- Grips one glass fibre by its coating while it is stripped, cleaved and spliced. It is carried by hand between tools and set down on a moving carriage.
- Datum: fibre axis z = 0 along x, holder centre x = y = 0 (mm).
- Carriage: flat table at z = -5. Two 2 mm dowels at x = ±8.5 stand 2.8 proud, and a 4 mm magnet lies flush at the centre.
- Fibre: 0.25 across its coating.
- Clamp lid: 12 wide, turns on a 2 mm pin along x at y = 6.5, z = 2.4. Its 4 mm magnet hangs at y = -5.7, z = 0.3, and its rubber pad presses at z = 0 with about 7 N.
- Pull along the fibre: up to 2.5 N.
- Magnets available: 4 x 2.
- 5,000 a year, two per product.

The holder must return to the same place each time, so its two dowel holes are reamed to 2.05 mm. They are 3.2 mm deep, so the holder rests on the table and not on the dowel ends. A magnet in its underside, sunk 0.1 mm, pulls it down without touching the one below.

A 90 degree groove 0.18 mm deep puts the axis of a 0.25 mm coating level with the top face. Half the fibre stands proud, and the pad bears on it.

The body is 32 x 18 x 5 mm, milled from 6061-T6 and black anodised. Milling suits it because groove, dowel holes and hinge must agree with one another. Two lugs, 2.9 mm thick and 12.5 mm apart inside, leave the lid 0.25 mm a side. Their holes are reamed to 1.98 mm, so the pin is a press fit. A second magnet, flush in the top, draws the lid shut.

The part in OpenSCAD (millimetres):

```openscad
// Fibre holder.

$fn = 96;

TABLE = 3.2;
DOWEL = [2, 6];
HOLDER = [32, 18, 5];
HOLDER_DOWELS = [-8.5, 8.5];
LID_WIDTH = 12;
LID_PLAY = 0.25;
LID_LUG = 2.9;
LID_HINGE = [6.5, 2.4];
LID_MAGNET = -5.7;
MAGNET = [4, 2];
DOWEL_GRIP = 0.02;

LUG_X = LID_WIDTH / 2 + LID_PLAY + LID_LUG / 2;
HOLDER_GROOVE = 0.18;  // seats a 250 micron coating; holders for other coatings are accessories, and drop on the same dowels

eps = 0.01;

// A hole that runs up from the origin, with the drill point of its pilot.
module hole(d, depth, pilot) {
    rotate_extrude()
        polygon([
            [0, -eps],
            [d / 2, -eps],
            [d / 2, depth],
            if (pilot < d) [pilot / 2, depth],
            [0, depth + 0.3 * pilot]
        ]);
}

module holder() {
    translate([0, 0, -HOLDER[2]])
        linear_extrude(HOLDER[2])
            offset(r = 1.5) offset(delta = -1.5)
                square([HOLDER[0], HOLDER[1]], center = true);
}

module lugs() {
    for (x = [-LUG_X, LUG_X])
        translate([x - LID_LUG / 2, LID_HINGE[0] - 5 / 2, -eps])
            cube([LID_LUG, 5, 2 * LID_HINGE[1] + eps]);
}

module groove() {
    rotate([0, 90, 0])
        cylinder(r = HOLDER_GROOVE, h = HOLDER[0] + 2 * eps, center = true, $fn = 4);
}

module pin() {
    translate([0, LID_HINGE[0], LID_HINGE[1]])
        rotate([0, 90, 0])
            cylinder(d = 2 - DOWEL_GRIP, h = 2 * (LUG_X + LID_LUG), center = true);
}

module magnet() {
    hole(MAGNET[0] + 0.1, MAGNET[1] + 0.1, MAGNET[0] + 0.1);
}

module dowel() {
    hole(DOWEL[0] + 0.05, DOWEL[1] - TABLE + 0.4, 1.8);
}

difference() {
    union() {
        holder();
        lugs();
    }
    groove();
    pin();
    translate([0, LID_MAGNET, 0]) rotate([180, 0, 0]) magnet();
    translate([0, 0, -HOLDER[2]]) magnet();
    for (x = HOLDER_DOWELS)
        translate([x, 0, -HOLDER[2]]) dowel();
}
```
